A thin steel antenna tape, 6 mm wide and 0.06 mm thick, has to be held on its plastic mount and fed with a radio signal at the same place. The tape is curved across its width, 10 mm in radius on the hollow side, where the mount supports it. It comes painted. From the tape's root end, two M2 screws with 4 mm heads pass through it at 4 and 9 mm into the mount, which supports it to 11.5 mm; a 0.5 mm feed wire has to be soldered on near the root. The joint must last through launch at 50 g and through heat and cold in vacuum, and 24 a year are wanted.

Screw heads alone would press on two spots of a 0.06 mm tape and dent it. A strip between them and the tape spreads the load and gives the wire something to be soldered to, which the hardened tape should not be.

Brass solders easily and conducts well. The strip is 0.5 mm thick, more than eight times the tape, yet still easy to roll. Its inner radius is 10.06 mm, the tape's outer face, so it touches across the full width instead of on its edges. The signal passes by this touch and paint would block it, so the tape's outer face must be stripped to bare steel under the strip before the strip goes on.

It is 11 mm long, from 1 to 12 mm along the tape, and covers both screws with the same 2.2 mm holes. That leaves about 1 mm between the root-side screw head and the strip's end for the solder joint. The strip is cut, rolled and tumbled to take off burrs that could scratch the tape.

CAD program (CadQuery, mm):

```python
"""Root clamp. The tape's root end is at x = 15."""

import math
import cadquery as cq

M2_CLEAR = 2.2
TAPE_W = 6
TAPE_T = 0.06
TAPE_R = 10
TAPE_SCREWS = (19, 24)
CLAMP_X, CLAMP_T = (16, 27), 0.5
TAPE_ARC = math.degrees(TAPE_W / (TAPE_R + TAPE_T / 2))


def curved_strip(x0, x1, radius, thickness, holes):
    """A strip along x, hollow towards +y like the tape, whose inner crown is at y = 0; holes are (x, diameter)."""
    outer = radius + thickness
    half = math.radians(TAPE_ARC / 2)
    c, s = math.cos(half), math.sin(half)
    strip = (
        cq.Workplane("YZ", origin=(x0, 0, 0))
        .moveTo(TAPE_R - radius * c, radius * s)
        .threePointArc((TAPE_R - radius, 0), (TAPE_R - radius * c, -radius * s))
        .lineTo(TAPE_R - outer * c, -outer * s)
        .threePointArc((TAPE_R - outer, 0), (TAPE_R - outer * c, outer * s))
        .close()
        .extrude(x1 - x0)
    )
    for x, d in holes:
        strip = strip.cut(cq.Workplane("XZ", origin=(x, 2 * thickness, 0)).circle(d / 2).extrude(4 * thickness))
    return strip


result = curved_strip(*CLAMP_X, TAPE_R + TAPE_T, CLAMP_T, [(x, M2_CLEAR) for x in TAPE_SCREWS])
```
